Background: the front of a pool robot's track runs round this wheel, which the track turns. On one side it also drives the brush.

In mm, x outward from the robot's middle:
- Fixed axle of 10, with two pressed-in flanged bushes, 12.14 outside, 8 long with their 1 mm flange, between a face at x 102.7 and a washer at x 128.3.
- Track from x 103.5 to 143.5, inner face at radius 47.6; teeth 3 high, 6 wide at the root, x 117 to 140, pitch 10.96 at 1.4 outside that face. Stop it from walking outward.
- A fixed rib lies at radius 43 to 46, up to x 115.8.
- Driven gear: 13 teeth, module 2, x 100.3 to 111, axis 39 away, to turn twice as fast. If the brush jams, the wheel passes on 4.9 N m.
- Cap 91.2 across, seat at x 144; barb 81.8 across at x 142.
- Sandy pool water.
- 120,000 a year, one piece for both sides.

Twice the speed at 39 mm between axes means 26 teeth of module 2. I mould that gear onto the wheel, in acetal, as it runs wet and ungreased.

The gear reaches inward from the web, from x 116.5 to 103, and meshes over 8 mm. With a jammed brush its teeth carry 4,900/26 = 188 N, about 34 N/mm² at the root. It is hollow, with 2.5 mm under the teeth, so that it cools evenly in the mould. Sharp tooth roots would raise that stress well above 34 N/mm² and could crack the acetal when the brush jams again and again, so they are rounded by 0.5 mm. That leaves a peak of about 1.5 × 34 = 51 N/mm², under the 60 or so at which acetal yields. The mating teeth end 0.5 mm short of the root, so they clear the rounding.

The rim starts only at x 116.5, which leaves 0.7 mm to the fixed rib. Its 28 ribs engage the track: 2π × 49/28 = 11.0 mm. The outer flange stands 1.2 mm over the track's seat.

The hub carries a bush at each end, x 104 to 127, and spreads the load over 23 mm. The cap snaps behind a 0.5 mm bead. On the side without a brush drive the gear idles, which costs a little plastic and saves a second mould.

CAD program (CadQuery, mm):

```python
"""Front wheel, built about its own axis: z here is the brief's x, outward from the robot's middle."""

import math
import cadquery as cq

WALL = 2.5  # thickness of the web
DRAFT = 1  # degrees, wherever the shape gives none
COVE = 1.25
ROOT = 0.7
FRONT_R = 52
TRACK_X, TRACK_W = 103.5, 40  # inner edge, width
BAND = 2.8
LUG_H = 2.7
COG_H = 3
FRONT_COGS = 28
TRACK_GRIP = 1.1  # the wheels stretch the track by so much in radius: 0.8 %, twice its moulding tolerance
RIM_RIB, RIM_WALL = 3.2, 2.2
WHEEL_FLANGE = 2.3  # over the seat of the unstretched band
BEAD, BEAD_RAMP = 0.5, 35  # the hub cap snaps behind it; the ramp lets the wheel be stripped from its core
FACE_X = 147  # outer face of the hub cap
CAP_X = 144
FRONT_WEB_X = 116.5
HUB_X = (104, 127)
AXLE_D = 10
BUSH_D = 12
BUSH_L = 8
BUSH_T = 1
BACKLASH = 0.3
GEAR_DRAFT = 0.55
BRUSH_MODULE = 2
HUB_TEETH = 26
GEAR_RIM = 2.5
TOOTH_ROOT = 0.5  # radius at the roots of the gear's teeth; the mating teeth clear it
HUB_GEAR_X = 103


def tan(degrees):
    return math.tan(math.radians(degrees))


def polar(radius, degrees):
    return radius * math.cos(math.radians(degrees)), radius * math.sin(math.radians(degrees))


def drafted_bars(z, a, width, depth, draft, count, start):
    """Bars around the axis, over the radial span a, that narrow by their draft over the depth."""
    return (
        cq.Workplane("XY", origin=(0, 0, z))
        .polarArray((a[0] + a[1]) / 2, start, 360, count)
        .rect(a[1] - a[0], width)
        .extrude(depth, combine=False, taper=draft)
    )


def tooth_outline(module, count, z, less=0):
    """Involute teeth of 20 degrees with one on +x, so much smaller all round."""
    pitch = module * count / 2
    base = pitch * math.cos(math.radians(20))
    root, tip = pitch - 1.25 * module - less, pitch + module - less
    thick = math.pi * module / 2 - BACKLASH / 2 - 2 * less

    def involute(r):
        return math.sqrt((r / base) ** 2 - 1) - math.acos(base / r)

    def half(r):
        return math.degrees(thick / (2 * pitch) + involute(pitch) - involute(max(r, base)))

    def at(r, side, k):
        return polar(r, k * 360 / count + side * half(r))

    gear = cq.Workplane("XY", origin=(0, 0, z)).moveTo(*at(root, -1, 0))
    for k in range(count):
        if k:
            gear = gear.lineTo(*at(root, -1, k))
        gear = (
            gear.lineTo(*at(base, -1, k))
            .threePointArc(at(pitch, -1, k), at(tip, -1, k))
            .lineTo(*at(tip, 1, k))
            .threePointArc(at(pitch, 1, k), at(base, 1, k))
            .lineTo(*at(root, 1, k))
        )
    face = cq.Face.makeFromWires(gear.close().val())
    roots = [v for v in face.Vertices() if math.hypot(v.X, v.Y) < root + 0.01]
    return face.fillet2D(TOOTH_ROOT, roots).outerWire()


# Of the wheel: the unstretched band's seat, the floor between the ribs, the bore
seat = FRONT_R - LUG_H - BAND
base = seat - COG_H - 0.3
bore = base - RIM_WALL

# Rim, web and hub, with a bead that the hub cap snaps behind. Only its outer flange shows.
edge, lip = TRACK_X + TRACK_W + 0.3, seat + WHEEL_FLANGE
inboard = base - (CAP_X - 2.5 - FRONT_WEB_X) * tan(0.6)
profile = [
    (BUSH_D / 2, HUB_X[0] + 0.4),
    (BUSH_D / 2 + 0.4, HUB_X[0]),
    (8.3, HUB_X[0]),
    (8.55, FRONT_WEB_X),
    (inboard, FRONT_WEB_X),
    (base, CAP_X - 2.5),
    (seat + TRACK_GRIP, CAP_X - 2.5),
    (seat + TRACK_GRIP, edge),
    (lip, edge),
    (lip, FACE_X - 1.6),
    (lip - 0.7, FACE_X - 0.9),
    (seat - 0.6, FACE_X - 0.9),
    (seat - 0.6, CAP_X),
    (bore, CAP_X),
    (bore - BEAD, CAP_X - 0.9),
    (bore - BEAD, CAP_X - 1.3),
    (bore, CAP_X - 1.3 - BEAD / tan(BEAD_RAMP)),
    (bore - 0.45, FRONT_WEB_X + WALL),
    (8.5, FRONT_WEB_X + WALL),
    (8.3, HUB_X[1]),
    (BUSH_D / 2 + 0.4, HUB_X[1]),
    (BUSH_D / 2, HUB_X[1] - 0.4),
    (BUSH_D / 2, HUB_X[1] - BUSH_L + BUSH_T),
    (AXLE_D / 2 + 0.5, sum(HUB_X) / 2),
    (BUSH_D / 2, HUB_X[0] + BUSH_L - BUSH_T),
]
wheel = (
    cq.Workplane("XZ")
    .polyline(profile)
    .close()
    .revolve(360, (0, 0, 0), (0, 1, 0))
    .edges("%CIRCLE")
    .filter(lambda e: abs(e.Center().z - FRONT_WEB_X - WALL) < 0.01)
    .fillet(COVE)
)

# Cogs on the rim, with fillets along their feet and between them at the flange
cogs = drafted_bars(
    CAP_X - 2,
    (base - 1.2, seat + TRACK_GRIP - 0.04),
    RIM_RIB,
    FRONT_WEB_X + 0.5 - CAP_X + 2,
    0.55,
    FRONT_COGS,
    180 / FRONT_COGS,
)
wheel = (
    wheel.union(cogs)
    .edges("not %LINE")
    .filter(lambda e: e.Length() > 4 and bore < math.hypot(e.Center().x, e.Center().y) < base + 0.5)
    .fillet(ROOT)
)

# Ribs on the web
wheel = wheel.union(
    drafted_bars(FRONT_WEB_X + 2, (7.5, bore + 0.5), 1.7, HUB_X[1] - FRONT_WEB_X - 3, DRAFT, 6, 15)
)

# drives the brush
gear_width = FRONT_WEB_X - HUB_GEAR_X
gear_hollow = BRUSH_MODULE * (HUB_TEETH - 2.5) - 2 * GEAR_RIM  # the diameter inside the gear's rim
teeth = cq.Solid.makeLoft(
    [
        tooth_outline(BRUSH_MODULE, HUB_TEETH, FRONT_WEB_X),
        tooth_outline(BRUSH_MODULE, HUB_TEETH, HUB_GEAR_X, gear_width * tan(GEAR_DRAFT)),
    ],
    True,
)
hollow = cq.Solid.makeCone(
    gear_hollow / 2,
    gear_hollow / 2 - gear_width * tan(DRAFT),
    gear_width,
    cq.Vector(0, 0, HUB_GEAR_X),
    cq.Vector(0, 0, 1),
)
gear = cq.Workplane(obj=teeth).cut(cq.Workplane(obj=hollow))

result = (
    wheel.union(gear)
    .edges("%CIRCLE")
    .filter(lambda e: abs(e.Center().z - FRONT_WEB_X) < 0.1 and 50 < e.Length() < 150)
    .fillet(COVE)
)
```
